Design the piece that closes every well of a 96-well polypropylene plate and is taken off, washed and used again. Measured from the plate's centre, the well centres form a 12 x 8 grid at 9 mm pitch, the outermost at ±49.5 and ±31.5 mm; the bores are 7.9 ±0.1 mm and their rims lie in one plane. It may reach ±63.8 mm by ±42.7 mm and 1.5 mm above the rims, and weigh 25 g. Trapped air lifts each closure with up to 1.6 N, a thumb seats a few wells at a time with 50 N at most, and one hand must free the piece with 15 N. A 21 gauge needle has to enter single wells with 5 N. It sees -80 °C on the plate, and ethanol and 121 °C steam off it. The grid also fits turned half round, so the right way must show. We need 200,000 a year from one mould, untrimmed.

Cold, steam and a tight fit in scattered bores call for silicone, here 50 Shore A, injected as a liquid into a heated mould.

- **Plugs.** Each of the 96 is a hollow cup that reaches 3 mm below the sheet, and its wall bends in under a thumb. An 8.5 mm band gives 0.6 mm of interference. About 0.19 mm goes at -80 °C and 0.25 mm in size scatter, which leaves 0.16 mm.
- **Entry and grip.** A 6.3 mm flat tip and a 12° cone centre the plug. Above the band the wall narrows to 7.85 mm, so the grip lies below the rim. Dry, a plug holds with about 4.6 N against the 1.6 N of trapped air. Wet, it misses: it holds with 1.5 N, and with only 0.9 N where size scatter leaves 0.35 mm of interference. A tighter band is no cure, as the peel already takes about 14 N at the largest interference. So the mat's instructions call for drying it and the wells' mouths before sealing: dry, a plug holds with 2.7 N even at 0.35 mm (4.6 N x 0.35 / 0.6). A band that is wetted later, as by shaking, can still lift.
- **Floor.** It is 0.6 mm thick, for the needle.
- **Sheet.** At 1 mm it is limp enough to peel column by column. Two 6.5 mm tabs at one end start the peel, and 1 mm radii at their roots resist tearing.
- **Orientation.** Two corners on one long edge are cut by 7 mm.
- **Moulding.** The parting is at the top face, clear of the bands. Pocket pins have 1° of draft and leave first, which frees the walls to flex out of the undercut.

The model, in CadQuery:

```python
"""Mat, lying on its plug tips at z = 0; the wells' rims meet the sheet at z = 3.

X and Y start at the plate's centre, with well A1 at -X, +Y and row H along -Y.

Dry the mat and the wells' mouths before sealing: a wet plug may hold with only 0.9 N,
and trapped air lifts it with up to 1.6 N.
"""

from math import cos, dist, radians, sin, tan
import cadquery as cq

COLUMNS, ROWS, PITCH = 12, 8, 9
LENGTH, WIDTH, SHEET = 122.7, 78, 1
CUT_CORNER = 7  # at both ends of row H
CORNER_R = 0.5
TAB_LENGTH = 6.5
RECESS_WIDTH = 47  # at the tabs' roots
TAB_FLARE = 15  # degrees
TAB_TIP_R, TAB_ROOT_R = 1.5, 1
PLUG_LENGTH = 3  # below the sheet, which lands on the well's rim
WELL_BORE = 7.9  # mouth of the plate's round well, give or take 0.1
INTERFERENCE = 0.6  # 7% of the band's diameter; 0.16 is left after -80 C and both sizes' scatter
BAND_Z, BAND_R = 1.9, 0.6  # height of the band above the tip, and its crown
LEAD_IN = 12  # degrees off the axis, from the tip to the band
BACK_TAPER = 30  # degrees, to a neck that clears the bore: the grip lies below the well's mouth
TIP_BLEND = 0.7  # finds the well's mouth
ROOT_R = 0.3  # keeps a tear from starting under the sheet
POCKET_D, FLOOR_BLEND = 6.2, 1
MOUTH_CHAMFER = 0.15
POCKET_DRAFT = 1  # degrees
FLOOR = 0.6  # membrane that a needle pierces
HEIGHT = PLUG_LENGTH + SHEET
BAND_D = WELL_BORE + INTERFERENCE
LAND_D = (BAND_D + PITCH) / 2  # ring of sheet round each plug
END_X = LENGTH / 2
TAB_ROOT_X, TAB_ROOT_Y = END_X - TAB_LENGTH, RECESS_WIDTH / 2
TAB_TIP_Y = TAB_ROOT_Y + TAB_LENGTH * tan(radians(TAB_FLARE))


def toward(point, other, leg):
    """The point that lies leg away from point, on the way to other."""
    t = leg / dist(point, other)
    return (point[0] + (other[0] - point[0]) * t, point[1] + (other[1] - point[1]) * t)


def blend(before, point, after, leg):
    """Poles of a curve that rounds the corner at point, from leg before it to leg after it."""
    return [toward(point, before, leg), point, toward(point, after, leg)]


def on_band(angle):
    """Point of the band's crown, at an angle in degrees above the horizontal."""
    a = radians(angle)
    return (BAND_D / 2 - BAND_R + BAND_R * cos(a), BAND_Z + BAND_R * sin(a))


def plug():
    """One hollow plug, with the ring of sheet that it hangs from."""
    low, high = on_band(-LEAD_IN), on_band(BACK_TAPER)
    tip = (low[0] - low[1] * tan(radians(LEAD_IN)), 0)
    root = (high[0] - (PLUG_LENGTH - high[1]) * tan(radians(BACK_TAPER)), PLUG_LENGTH)
    root_leg = ROOT_R / tan(radians(90 - BACK_TAPER) / 2)
    land_bottom, land_top = (LAND_D / 2, PLUG_LENGTH), (LAND_D / 2, HEIGHT)
    mouth = (POCKET_D / 2, HEIGHT)
    floor = (POCKET_D / 2 - (HEIGHT - FLOOR) * tan(radians(POCKET_DRAFT)), FLOOR)
    nose = blend((0, 0), tip, low, TIP_BLEND)
    dish = blend(mouth, floor, (0, FLOOR), FLOOR_BLEND)
    return (
        cq.Workplane("XZ")
        .moveTo(0, 0)
        .lineTo(*nose[0])
        .bezier(nose[1:], includeCurrent=True)
        .lineTo(*low)
        .threePointArc(on_band((BACK_TAPER - LEAD_IN) / 2), high)
        .lineTo(*toward(root, high, root_leg))
        .tangentArcPoint(toward(root, land_bottom, root_leg), relative=False)
        .lineTo(*land_bottom)
        .lineTo(*land_top)
        .lineTo(*toward(mouth, land_top, MOUTH_CHAMFER))
        .lineTo(*toward(mouth, floor, MOUTH_CHAMFER))
        .lineTo(*dish[0])
        .bezier(dish[1:], includeCurrent=True)
        .lineTo(0, FLOOR)
        .close()
        .revolve(360, (0, 0), (0, 1))
    )


def recess_edges(body):
    """The upright edges at the tabs' roots and tips."""
    return body.edges("|Z").filter(lambda e: abs(e.Center().y) < TAB_TIP_Y + 0.1)


cup = plug().val()
plugs = (
    cq.Workplane("XY")
    .rarray(PITCH, PITCH, COLUMNS, ROWS)
    .eachpoint(lambda loc: cup.moved(loc))
)
roots = [(TAB_ROOT_X, TAB_ROOT_Y), (TAB_ROOT_X, -TAB_ROOT_Y)]
tips = [(END_X, -TAB_TIP_Y), (END_X, TAB_TIP_Y)]
recess = (
    cq.Workplane("XY", origin=(0, 0, PLUG_LENGTH))
    .polyline(roots + tips)
    .close()
    .extrude(SHEET)
)

mat = (
    cq.Workplane("XY", origin=(0, 0, PLUG_LENGTH))
    .rect(LENGTH, WIDTH)
    .extrude(SHEET)
    .edges("|Z")
    .edges("<Y")
    .chamfer(CUT_CORNER)
    .edges("|Z")
    .fillet(CORNER_R)
    .cut(recess)
)
mat = recess_edges(mat).edges("<X").fillet(TAB_ROOT_R)
mat = recess_edges(mat).edges(">X").fillet(TAB_TIP_R)
mat = (
    mat.faces(">Z")
    .workplane(origin=(0, 0, HEIGHT))
    .rarray(PITCH, PITCH, COLUMNS, ROWS)
    .hole(LAND_D)
    .union(plugs)
)

result = mat
```
